Inside a telescopic boom's cover, an energy chain carries hose and leads to the moving stages. Its lower run needs something to lie on.

Datum: the boom's pivot axis and middle plane. Lengths are positive to the rear, widths to the right.
- The boom's outer tube is stainless; its right side is at 30 mm.
- The chain is 30 mm wide, centred at 60 mm, with its underside 47.5 mm above the pivot. It lies between −700 and +70 mm.
- Its end bracket takes two M4 screws, at −712 and −688 mm, 60 mm out, put in from above.
- A 6 mm thick lug stands on the tube's side from −40 to +40 mm.
- A 6 mm lead rises at −62 mm, 40 mm out.
- The cover's inside is at 84 mm, but lower than 53 mm above the pivot it slopes in at 45° and is lined by a tray, whose inside is 74 mm out at a height of 45.5 mm. At −510 and +55 mm, M4 x 8 screws with nuts inside come through this slope; they reach in to 69 mm, and up to 50.6 mm above the pivot.
- Load: chain and contents, about 2 kg per metre. 100 a year.

The load is light but the run is long, so I want a continuous strip and no row of brackets. It is laser-cut from 2 mm stainless 304, which welds straight to the tube's side.

The strip runs from −725 to +100 mm, past both ends of the chain's lower run. It reaches from the tube's side at 30 mm out to 67 mm. That puts 22 of the chain's 30 mm on the strip and leaves 7 mm to the tray and 2 mm to the ends of the cover's screws.

The chain itself does not clear those two screws: it reaches 75 mm out, and they and their nuts stand up to 3 mm into its outer edge. No shape of the strip cures that, so I have asked the designer of the cover and its tray to move both screws, with their nuts, 6 mm down the slope before the boom is built, and to make them 5 mm long instead of 8. That still reaches through cover, tray and nut, 4.5 mm in all. Screws and nuts then end nearly 2 mm below the chain. The strip suits them as it is: the moved screws end 2.4 mm from its lower edge.

Lug and lead both stand in its way near the pivot. One notch from −75 to +45 mm, 16 mm deep, clears the two together: 5 mm behind the lug and 3 mm outside the lead. A band 21 mm wide is left to bridge the 120 mm, where the chain weighs about 2.4 N.

Two 5.4 mm holes take self-clinching M4 nuts for the chain's bracket, since its screws come from above and the underside is hard to reach.

The model, in CadQuery:

```python
"""Chain shelf."""

import cadquery as cq

CLINCH = {4: 5.4, 5: 6.4, 6: 8.7}          # holes for clinch nuts
OUTER = (60, 100)
DRAG_Y = 60
DRAG_X = (-700, 70)
SHELF_T = 2


def block(x0, x1, y0, y1, z0, z1):
    return cq.Workplane("XY", origin=(x0, y0, z0)).box(x1 - x0, y1 - y0, z1 - z0, centered=False)


DRAG_FOOT = [(DRAG_X[0] + x, DRAG_Y) for x in (-12, 12)]


def make_chain_shelf():
    """Along the outer tube's right side. z = 0 is the strip's underside, 45.5 above the boom's pivot."""
    y = OUTER[0] / 2
    shelf = block(DRAG_X[0] - 25, DRAG_X[1] + 30, y, DRAG_Y + 7, 0, SHELF_T)
    notch = block(-75, 45, y - 10, DRAG_Y - 14, 0, SHELF_T).edges("|Z").fillet(3)    # round the boom's lug and the lift motor's lead
    foot_holes = cq.Workplane("XY").pushPoints(DRAG_FOOT).circle(CLINCH[4] / 2).extrude(SHELF_T)
    return shelf.cut(notch).cut(foot_holes)


result = make_chain_shelf()
```
